Design the diagonal that stiffens the corner between a gantry's beam and its column.
- It joins two steel end plates, 550 × 155, whose front faces lie in one plane. The upper lies level on the beam; take its centre as datum. The lower stands upright on the column, its centre 854 mm outward and 855 mm down.
- Each end plate has four bolts at 432 × 74, under 50 mm washers. They must stay free for a spanner.
- When the carriage hits its end stop the bar sees about 12 kN, as pull or push.
- Eighty a year, in a machine shop.

Twelve kilonewtons is little for steel, so buckling sets the thickness. About 950 mm of bar lies free between the end plates. At 100 × 15, taken as hinged at both ends, the full section buckles at π² × 210,000 × 28,125 / 950² = 65 kN, five times the load.

That is a stock flat bar in S235, so the part is sawn and drilled, and its ends are ground. It lies on the plates' faces and is welded round its ends. Both ends are mitred at 45 degrees, parallel to the plates' outer edges and about 11 mm inside them, which leaves a ledge for the bead. The long edge is 1,460 and the short one 1,260. At this width the bar passes clear of all the washers.

Three 32 mm holes at 390 pitch leave 68 × 15 mm, or 12 MPa. Their mouths are broken by 0.5 mm, and the bar is painted after welding.

The part in FreeCAD (millimetres):

```python
"""Brace bar.

The origin is the middle of the bar: 439 outward of the upper end plate's centre, 414 below it, and 7.5 in front of the plates' faces.
x runs along the bar, and y points up and outward, to its short edge.
"""

import FreeCAD as App
import Part
from FreeCAD import Vector

PLATE_BREAK = 0.5
BRACE_L, BRACE_W, BRACE_T, BRACE_HOLE_D, BRACE_HOLE_PITCH = 1360, 100, 15, 32, 390


def row(count, pitch):
    return [(k - (count - 1) / 2) * pitch for k in range(count)]


def deburred_through(x):
    """The cutter of a through hole with both mouths broken."""
    r = BRACE_HOLE_D / 2
    top, bottom = Vector(x, 0, BRACE_T / 2), Vector(x, 0, -BRACE_T / 2)
    hole = Part.makeCylinder(r, BRACE_T, bottom)
    return hole.multiFuse([
        Part.makeCone(r + PLATE_BREAK, r, PLATE_BREAK, top, Vector(0, 0, -1)),
        Part.makeCone(r + PLATE_BREAK, r, PLATE_BREAK, bottom, Vector(0, 0, 1)),
    ])


long, short = (BRACE_L + BRACE_W) / 2, (BRACE_L - BRACE_W) / 2
outline = Part.makePolygon([
    Vector(-long, -BRACE_W / 2, -BRACE_T / 2),
    Vector(long, -BRACE_W / 2, -BRACE_T / 2),
    Vector(short, BRACE_W / 2, -BRACE_T / 2),
    Vector(-short, BRACE_W / 2, -BRACE_T / 2),
    Vector(-long, -BRACE_W / 2, -BRACE_T / 2),
])
bar = Part.Face(outline).extrude(Vector(0, 0, BRACE_T))
for x in row(3, BRACE_HOLE_PITCH):
    bar = bar.cut(deburred_through(x))

result = bar.removeSplitter()
Part.show(result)
```
